A telescopic camera mast stands beside the arm on a robot's turret. This part is its base.

Origin: the mast's axis, at the top of the support block; x to the rear, y to the right.
- The block lies from x = -153 to -88 and y = -6 to 48. Two M8 screws at (-139, 28) and (-102, 28) run down through it. A tongue on it, up to y = 8, rises past our part.
- On top stand a 90 mm square aluminium box on the axis and a 50 mm square mast tube at y = 12. Both are aluminium.
- A coiled cable comes up from below at y = 12. Its moulded end is 30 across, with a flange 36 square and 3 thick that must not turn. A 3 mm cover holds it from below.

Bumps on a stair bend the base with about 100 Nm. Outdoors; one per robot, 100 a year.

The mast stands beside its support, so the plate is a cantilever: a 96 mm square under the mast, with an arm 39 wide reaching over the block. The arm's edge at y = 9 passes the tongue by 1 mm.

At 20 thick, that arm sees 100,000 / (39 × 20² / 6) = 38 MPa, and up to 57 where a screw's counterbore weakens it. This matters because box and tube are welded on, and 6061 is much softer beside a weld. It is milled from plate.

The M8 heads sink into 9 mm counterbores, which leaves 11 mm under them. Sideways, the two screws share 100 Nm over about 19 mm, or 2.6 kN each.

From below, a square pocket 36.2 wide and 3 deep keys the cable's flange, and a 30.2 hole goes on through. Eight blind M4 holes take the cover.

The model, in OpenSCAD:

```openscad
// Foot plate. x and y are from the mast's axis, but z is from the ground: the support block's top lies at z = 505.
// MAST_AT, RISER_X and the places in RISER_SCREWS are from the robot's own upright axis.

$fn = 96;
eps = 0.01;

LEAD_IN = 0.5;
SKIN = 3;
MAST_AT = [-7, -120];
FOOT_PLATE = [505, 525];
RISER_X = [-160, -95];
MAST_Y = 12;
FOOT_BOX = [90, 90, 4];
CORD_FOOT = 30;
CORD_FLANGE = [36, 3];

// M8 cap screws
RISER_SCREWS = [[-146, -92], [-109, -92]];
RISER_CLEARANCE = 9;
RISER_HEAD_D = 13;
RISER_SINK = 9;

// M4 cap screws
FOOT_COVER_SCREWS = [
    [-68, 6], [-52, -22],
    for (x = [-39:22:27]) [x, -40],
    for (x = [-39, 27]) [x, 40]
];
COVER_D = 4;
COVER_PITCH = 0.7;
COVER_LENGTH = 12;

function unit(v) = v / norm(v);

// The points of an arc of radius r at corner p, between its neighbours a and b.
function round_corner(a, p, b, r) =
    let (
        u = unit(a - p),
        v = unit(b - p),
        h = acos(u * v) / 2,
        c = p + unit(u + v) * r / sin(h),
        t = p + u * r / tan(h) - c,
        start = atan2(t.y, t.x),
        turn = sign(u.y * v.x - u.x * v.y) * (180 - 2 * h),
        n = ceil($fn * abs(turn) / 360)
    )
    [for (i = [0:n]) c + r * [cos(start + turn * i / n), sin(start + turn * i / n)]];

// A polygon of (x, y, radius).
module outline(corners) {
    n = len(corners);
    xy = [for (c = corners) [c[0], c[1]]];
    polygon([
        for (k = [0:n - 1])
            each round_corner(xy[(k + n - 1) % n], xy[k], xy[(k + 1) % n], corners[k][2])
    ]);
}

module foot_outline() {
    front = RISER_X[0] - MAST_AT[0];
    half = FOOT_BOX[0] / 2 + 3;
    outline([
        [front, half, 4], [front, 9, 4], [-80, 9, 10],
        [-half, -half, 6], [half, -half, 4], [half, half, 4]
    ]);
}

// Keys the flange of the cord's foot, with a chamfered bore above it.
module cord_seat() {
    size = CORD_FLANGE[0] + 0.2;
    r = 5.5;
    floor_z = FOOT_PLATE[0] + CORD_FLANGE[1];
    bore_r = CORD_FOOT / 2 + 0.1;

    translate([0, MAST_Y, 0]) {
        translate([0, 0, FOOT_PLATE[0] - eps])
            linear_extrude(CORD_FLANGE[1] + eps)
                offset(r = r)
                    square(size - 2 * r, center = true);
        rotate_extrude()
            polygon([
                [0, floor_z - eps],
                [bore_r + LEAD_IN, floor_z - eps],
                [bore_r + LEAD_IN, floor_z],
                [bore_r, floor_z + LEAD_IN],
                [bore_r, FOOT_PLATE[1] + eps],
                [0, FOOT_PLATE[1] + eps]
            ]);
    }
}

// Clearance hole for a screw whose head is sunk in the top.
module riser_hole() {
    translate([0, 0, FOOT_PLATE[0] - eps])
        cylinder(d = RISER_CLEARANCE, h = FOOT_PLATE[1] - FOOT_PLATE[0]);
    translate([0, 0, FOOT_PLATE[1] - RISER_SINK])
        cylinder(d = RISER_HEAD_D + 1, h = RISER_SINK + eps);
}

// Blind tapped hole from below, with run-out and drill point; z = 0 is the head's seat.
module cover_tap() {
    thread = COVER_LENGTH + 2 * COVER_PITCH;
    hole = COVER_LENGTH + 4 * COVER_PITCH;
    core = COVER_D - COVER_PITCH;
    rotate_extrude()
        polygon([
            [0, SKIN - eps],
            [COVER_D / 2, SKIN - eps],
            [COVER_D / 2, thread],
            [core / 2, thread],
            [core / 2, hole],
            [0, hole + 0.182 * core]
        ]);
}

difference() {
    translate([0, 0, FOOT_PLATE[0]])
        linear_extrude(FOOT_PLATE[1] - FOOT_PLATE[0])
            foot_outline();

    cord_seat();

    for (p = RISER_SCREWS)
        translate([p.x - MAST_AT.x, p.y - MAST_AT.y, 0])
            riser_hole();

    for (p = FOOT_COVER_SCREWS)
        translate([p.x, p.y, FOOT_PLATE[0] - SKIN])
            cover_tap();
}
```
